This is the fixed core of a tiny outer-rotor motor that hangs under a drone's mounting pad. Take the mounting face as z = 0, with the motor below it.

The pad is 1.4 mm thick, with three 1.6 mm holes on a 6.6 mm circle at 60, 180 and 300 degrees. A 1 mm shaft runs in two 1 x 3 x 1 mm ball bearings: the upper flush with the face, the lower ending at z -5.4, where the rotor bears on it. The stator stack has a 3.88 mm bore and occupies z -2.9 to -5.0; its coils begin 2.5 mm from the axis and reach up to z -2.1. The spinning bell is 10.5 mm across, with its rim at z -1.9. Three sleeved wires, 0.85 mm thick, leave side by side along 0 degrees at z -0.7.

Thrust is 0.4 N upward, motor torque 3.2 mN·m, and a crash adds about 4 N from the rotor. We need 200,000 a year.

Both bearings and the stator must share one axis, because the running gap outside the stator is a fraction of a millimetre. So the tube and the lower bearing seat are turned in one chucking, in 7075, which is light and takes small threads well. The upper seat opens the other way, behind a narrower bore, so it is bored from the mounting face while a second spindle grips the tube above its thin end. Its axis must lie within 0.02 mm of the lower one's. The bearings are bonded in on one straight 1 mm pin, and their play of 0.015 mm a side takes up that error.

The flange is 9.6 mm across and 1.6 mm thick. That leaves 0.3 mm to the bell's rim and gives M1.4 screws just over five turns. Three scallops between the threads save weight, and the one at 0 degrees takes the wires and the epoxy that anchors them.

Below the flange a 4.6 mm collar stops the stator at z -2.9 and stays inside the coils. The 3.8 mm tube leaves 0.04 mm a side for adhesive. The seats are 3.03 mm for retaining compound, and a 2.4 mm bore between them leaves a shoulder for each bearing. The tube's wall at the lower seat is 0.39 mm. Milling, tapping and black anodising follow.

The part in CadQuery (millimetres):

```python
"""Motor base."""

import cadquery as cq

MOUNT_PCD = 6.6
BASE_D, BASE_T, SCALLOP_D, SCALLOP_AT = 9.6, 1.6, 5.6, 5.3
MOUNT_THREAD = 1.4
MOUNT_ANGLES = (60, 180, 300)
SEAT_LEAD, GLUE_GAP = 0.1, 0.015  # lead-in chamfers, and the play a side of glued seats
COLLAR_D, TUBE_D, TUBE_END, TUBE_BORE = 4.6, 3.8, -5.4, 2.4
BEARING_D = 3
BEARING_W = 1
SEAT_D = BEARING_D + 2 * GLUE_GAP  # they are bonded in with retaining compound
STACK_TOP = -2.9


def turned(*profile):
    """A round piece from its half section (radius, z)."""
    return cq.Workplane("XZ").polyline(profile).close().revolve(360, (0, 0, 0), (0, 1, 0))


seat, bore, lead = SEAT_D / 2, TUBE_BORE / 2, SEAT_LEAD
result = (
    turned((seat + lead, 0), (BASE_D / 2, 0), (BASE_D / 2, -BASE_T), (COLLAR_D / 2, -BASE_T), (COLLAR_D / 2, STACK_TOP), (TUBE_D / 2, STACK_TOP),
           (TUBE_D / 2, TUBE_END + lead), (TUBE_D / 2 - lead, TUBE_END), (seat + lead, TUBE_END), (seat, TUBE_END + lead), (seat, TUBE_END + BEARING_W),
           (bore, TUBE_END + BEARING_W), (bore, -BEARING_W), (seat, -BEARING_W), (seat, -lead))
    .copyWorkplane(cq.Workplane("XY"))
    .polarArray(SCALLOP_AT, 0, 360, 3)
    .circle(SCALLOP_D / 2)
    .cutBlind(-BASE_T)
    .polarArray(MOUNT_PCD / 2, MOUNT_ANGLES[0], 360, 3)
    .circle(MOUNT_THREAD / 2)
    .cutBlind(-BASE_T)
)
```
